Cables come up through a rubber-lined hole in a machine's steel deck and need a fixed point 400 mm higher, where they are tied to a guide plate. Please design the upright between deck and plate.

- Below: the deck is 19 mm thick, with a countersunk hole for an M6 screw from beneath. The screw reaches 16 mm above the deck's face.
- Above: the guide plate is 6 mm thick with a 6.6 mm hole on the same axis, under a 1.6 mm washer and an M6 × 20 screw.
- Beside it: the cable hole's centre is 42 mm from the axis, and its rubber rim is 58 mm across.

Someone will tug at the cables. With 30 N sideways at the top, the upright itself may bend by no more than 1 mm. Clean, dry room. 160 a year.

The sideways tug decides the diameter. A 20 mm aluminium bar, 400 mm long, bends 1.2 mm under 30 N, which is too much. At 25 mm it bends 0.5 mm. The rubber rim leaves 42 − 29 = 13 mm from the axis, so a radius of 12.5 mm just clears it.

I turn it from 6061 bright bar and anodise it. At this length a plain round bar needs only facing, a 0.5 mm chamfer and a thread at each end. A welded foot would need room on the deck and more screws.

Both ends have the same M6 thread, 18 mm deep. That takes the lower screw's 16 mm and the upper one's 12.4 mm without bottoming, and the mast can go in either way up.

The part in CadQuery (millimetres):

```python
"""Cable mast."""

import math
import cadquery as cq

PITCH = {3: 0.5, 4: 0.7, 5: 0.8, 6: 1.0, 8: 1.25, 16: 2.0}
MAST_H = 400


def turned(*profile):
    """A body of revolution about Z, from (diameter, z) corners."""
    return (
        cq.Workplane("XZ")
        .polyline([(d / 2, z) for d, z in profile])
        .close()
        .revolve(360, (0, 0), (0, 1))
    )


def tap(m, depth):
    """A blind thread; the tap drill goes three pitches deeper."""
    core, drilled = round(m - PITCH[m], 1), depth + 3 * PITCH[m]
    tip = core / 2 * math.tan(math.radians(20))
    return turned((0, 0), (m, 0), (m, depth), (core, depth), (core, drilled), (0, drilled + tip))


length = MAST_H
d = 25

bar = turned((0, 0), (d - 1, 0), (d, 0.5), (d, length - 0.5), (d - 1, length), (0, length))
thread = tap(6, 18)

result = bar.cut(thread).cut(thread.mirror("XY", (0, 0, length / 2)))
```
